This part seals two steel lids on the top rim of a robot's hull against hose spray. Measure from the middle of the hull's rear edge. The hull is 400 mm wide and 1,010 mm long, and its rim is 20 mm wide. A cross strip from 471 to 495 mm carries the joint between the lids, at 487 mm. An actuator stands up through an opening 70 mm wide that ends 395 mm forward; the rear lid has a slot there, open to the rear, and the rim beside it is 23 mm wide, and 14 mm ahead. The front lid's flat underside ends 197.3 mm from the middle, where its bends begin. Eighteen screws, 188 mm to each side (12, 168, 324, 479 forward), 48 (12, 140, 270, 390) and 70 (479), clamp the rear lid on sleeves 9 mm across and 2 mm high; the front lid lies level, held by three screws through each side flange (499, 691 and 883 mm forward) and pressed down by the lowered table. Only the drive bay, under the rear lid, must be hose-tight; the battery room, under the front lid, is open to the air and drained. Yearly need: 40.

The sleeves fix the rear lid's closed gap at 2 mm, so the foam's free thickness sets the squeeze. Closed-cell EPDM of 3 mm is pressed by a third, which takes up the waviness of a welded rim without bowing that lid between its screws. Closed cells don't soak up water.

The front lid has no sleeves. Its side screws hold it at about the same gap, but its flanges end at 895 mm, and nothing holds down the front edge, 115 mm ahead of them. If the foam pushes back with 0.05 MPa at full squeeze, its 20 mm there give 1 N/mm. Were the 3 mm sheet clamped right across at 895 mm, this would lift it by 0.8 mm over the middle of that foam, 105 mm ahead. But it is held only at its sides there, and a 100 mm wide strip, fixed at both ends 400 mm apart, would bow by 1.4 mm more. So the middle of the edge settles with about 0.3 mm of squeeze instead of 1, and some spray may pass over a wavy rim into the drained battery room.

I make it one piece for both lids, so no joint in the foam lies under the gap between them. Its outer edge stops 197 mm from the middle, just inside the front lid's bends. The slot runs out to the rear edge, like the lid's, so the gasket can be changed with the actuator standing.

The holes are 9.2 mm, a close fit round the sleeves. On the 17 mm side strips, and on the cross strip, they leave only 3.4 mm of foam toward the rear lid's opening, the narrowest places. It is cut from flat sheet.

CAD program (build123d, mm):

```python
"""Lid gasket."""

import math
from build123d import *

HULL_HALF = 200
HULL_LENGTH = 1010
BULKHEAD_Y = 471
RIM_WIDTH = 20
CROSS_STRIP = 24
GASKET_FOAM = 3
LID = 3
LID_LIMITER = (6.2, 9)
LID_SCREWS = [(s * x, y) for s in (1, -1) for x, ys in ((188, (12, 168, 324, 479)), (48, (12, 140, 270, 390)), (70, (479,))) for y in ys]
WELL_HALF = 35
WELL_MOUTH = (125, 395)
WELL_RIM = (23, 14)


def outline(*corners):
    """A face through corners (x, y); a third number rounds that corner, or bevels it if it is negative."""
    spots, runs = [Vector(c[0], c[1]) for c in corners], []
    for k, corner in enumerate(corners):
        here, size = spots[k], corner[2] if len(corner) > 2 else 0
        back, on = (spots[k - 1] - here).normalized(), (spots[(k + 1) % len(spots)] - here).normalized()
        half = math.acos(max(-1, min(1, back.dot(on)))) / 2
        reach = size / math.tan(half) if size > 0 else -size
        crown = here + (back + on).normalized() * (size / math.sin(half) - size) if size > 0 else None
        runs.append((here + back * reach, crown, here + on * reach))
    edges = []
    for (a, crown, b), following in zip(runs, runs[1:] + runs[:1]):
        if crown is not None:
            edges.append(Edge.make_three_point_arc(a, crown, b))
        elif (b - a).length > 1e-6:
            edges.append(Edge.make_line(a, b))
        if (following[0] - b).length > 1e-6:
            edges.append(Edge.make_line(b, following[0]))
    face = Face(Wire(edges))
    return face if face.normal_at().Z > 0 else -face


def panel(u0, u1, v0, v1, radius=0):
    return outline((u0, v0, radius), (u1, v0, radius), (u1, v1, radius), (u0, v1, radius))


def well_mouth(start, beside=0, ahead=0):
    return panel(-WELL_HALF - beside, WELL_HALF + beside, start, WELL_MOUTH[1] + ahead, 2)


thickness = GASKET_FOAM
half = HULL_HALF - LID
mouth = -RIM_WIDTH
hole = LID_LIMITER[1] + 0.2

inside = HULL_HALF - RIM_WIDTH
with BuildPart() as ring:
    with BuildSketch():
        add(panel(-half, half, 0, HULL_LENGTH, 4))
        add(panel(-inside, inside, RIM_WIDTH, BULKHEAD_Y, 6), mode=Mode.SUBTRACT)
        add(panel(-inside, inside, BULKHEAD_Y + CROSS_STRIP, HULL_LENGTH - RIM_WIDTH, 2), mode=Mode.SUBTRACT)
        add(well_mouth(0, *WELL_RIM))
        add(well_mouth(mouth), mode=Mode.SUBTRACT)
        with Locations(*LID_SCREWS):
            Circle(hole / 2, mode=Mode.SUBTRACT)
    extrude(amount=thickness)

result = ring.part
```
